In a 300 kN punch press, the eccentric shaft lies across the top of a welded steel frame. This part carries one of its two main bearings close to the connecting rod.

Datum: the shaft's axis, with y measured along it from the ram's middle.

- A bearing sleeve with a spigot of 239.96 runs from y = 77 outward, and also sits in a 240 bore in the side plate at y = 225 to 265. Both bores must be in line.
- The bearing's outer ring lies at y = 77 to 123.
- Load: 150 kN upward at each stroke, 200 kN in an overload.
- Steel neighbours: a floor plate 450 below the axis, with a 210 bore for the ram's guide about the ram's middle, and two ribs whose facing sides are 580 apart.
- The rod needs y up to 60, and the ram below it up to 75. Cables run from y = 148.
- A 4 mm oil line crosses 305 above the axis.
- Spent oil must stay on the rod's side.
- 200 a year.

The load should leave the bearing where it arises, so I put a 60 mm plate at y = 80 to 140, round most of the outer ring. It fills the 580 between the ribs and stands on the floor plate. Welded on three sides, it also closes the oil room. The floor plate's bore reaches 25 mm under its foot, and oil can creep along the joint from there, so the seam on the cables' side must run unbroken from rib to rib. It is laid before the side plate goes on, which leaves only 85 mm for the torch.

The bore is 240. 170 mm of plate remain beside and above it. Beside the bore, 200 kN / (2 x 170 x 60) gives 10 MPa, and the bore itself bears 200 kN / (240 x 60) = 14 MPa. Stiffness counts here, not strength, so S235 is enough, and it welds well.

The top ends 290 above the axis, which lets the oil line pass 13 clear.

The blank is flame-cut. Welding would pull a finished bore out of line, so it is bored after stress relief, in the same setting as the side plate.

The part in build123d (millimetres):

```python
"""Crown wall. The origin is the floor under the ram's middle; z points up, and the shaft's axis lies along y at z = 1830."""

import math
from build123d import *

CUT = Mode.SUBTRACT
HERE = Location()


def pair(pitch, middle=0):
    return middle - pitch / 2, middle + pitch / 2


CROWN_Z = 1320
PAD_T = 60
CROWN_X = 290
CROWN_TOP = 2150
CROWN_WALL_Y = (80, 140)
CRANK_Z = 1830
SLEEVE_D = 240


def sketch_plane(axis, at):
    return {"X": Plane.YZ.offset(at), "Y": Plane.XZ.offset(-at), "Z": Plane.XY.offset(at)}[axis]


def push(face, axis, start, end, mode=Mode.ADD, at=HERE):
    extrude((sketch_plane(axis, start) * face).moved(at), end - start, getattr(Axis, axis).located(at).direction, mode=mode)


def corner(a, b, c):
    """Unit ways into and out of the corner b, and the angle by which the path turns left there."""
    u, v = (Vector(b[:2]) - Vector(a[:2])).normalized(), (Vector(c[:2]) - Vector(b[:2])).normalized()
    return u, v, math.atan2(u.cross(v).Z, u.dot(v))


def outline(points):
    """The face within points (u, v) or (u, v, corner radius)."""
    runs = []
    for a, b, c in zip(points[-1:] + points[:-1], points, points[1:] + points[:1]):
        p, radius = Vector(b[:2]), b[2] if len(b) > 2 else 0
        u, v, turn = corner(a, b, c)
        leg = radius * math.tan(abs(turn) / 2)
        runs.append([p - u * leg, p + (v - u).normalized() * (radius / math.cos(turn / 2) - radius), p + v * leg] if radius else [p])
    arcs = [Edge.make_three_point_arc(*run) for run in runs if len(run) == 3]
    lines = [Edge.make_line(a[-1], b[0]) for a, b in zip(runs, runs[1:] + runs[:1]) if (a[-1] - b[0]).length > 1e-6]
    return Face(Wire(arcs + lines))


def rect(u0, u1, v0, v1, radius=0):
    return [(u0, v0, radius), (u1, v0, radius), (u1, v1, radius), (u0, v1, radius)]


def prism(axis, points, start, end, mode=Mode.ADD, at=HERE):
    """Extrudes an outline along an axis. Its points are (y, z) for X, (x, z) for Y and (x, y) for Z."""
    push(outline(points), axis, start, end, mode, at)


def block(xs, ys, zs, mode=Mode.ADD, at=HERE):
    prism("Z", rect(*xs, *ys), *zs, mode, at)


def rounds(axis, centres, d, start, end, mode=Mode.ADD):
    for centre in centres:
        push(Pos(*centre) * Face(Wire.make_circle(d / 2)), axis, start, end, mode)


with BuildPart() as part:
    block(pair(2 * CROWN_X), CROWN_WALL_Y, (CROWN_Z + PAD_T, CROWN_TOP - 30))
    rounds("Y", [(0, CRANK_Z)], SLEEVE_D, *CROWN_WALL_Y, CUT)

result = part.part
```
